The hollow base of a floor-mounted robot arm is open underneath, and this part closes it against fingers and dirt in a dry hall (IP40). Measured up from the floor, the base has a round recess of 242 mm diameter that ends at a flat ledge 5 mm up; the opening inside the ledge is 218 mm wide, and the ledge has six M4 threads on a 230 mm circle, evenly spaced. The end of a 220 V motor hangs 7 mm above the floor inside the opening, so the cover must be earthed to the base through its screws; nothing may stand below the floor plane, the part carries no load, and 400 are needed a year.

The 5 mm recess has to hold the cover and its screw heads. I take 2 mm steel sheet, DC01, laser-cut and painted. Round each hole the underside is masked, 8 mm across, so that the screw heads bear on bare steel and earth the cover. With M4 button heads of 2.2 mm the stack is 4.2 mm, so 0.8 mm stays free above the floor. Sheet of 3 mm would make it 5.2 mm and the base would rock on the heads.

The disc is 241 mm across, which leaves 0.5 mm all round in the recess and lets it lie flat on the ledge. Six 4.5 mm holes on the 230 mm circle leave 3.2 mm of metal to the edge. The cover's upper face lies level with the ledge, 2 mm clear of the motor. It needs no bends or ribs, since it bears nothing.

The part in OpenSCAD (millimetres):

```openscad
// Bottom cover. Its underside lies on z = 0, which is 3 mm above the floor once it is in the base.

$fn = 96;

CLEARANCE_M4 = 4.5;
BASE_STEP_D = 242;
BOTTOM_T = 2;

eps = 0.01;

module ring(pcd, count, first = 0) {
    for (k = [0 : count - 1])
        rotate([0, 0, first + 360 * k / count])
            translate([pcd / 2, 0, 0])
                children();
}

difference() {
    cylinder(d = BASE_STEP_D - 1, h = BOTTOM_T, $fn = 360);

    ring(230, 6, 30)
        translate([0, 0, -eps])
            cylinder(d = CLEARANCE_M4, h = BOTTOM_T + 2 * eps);
}
```
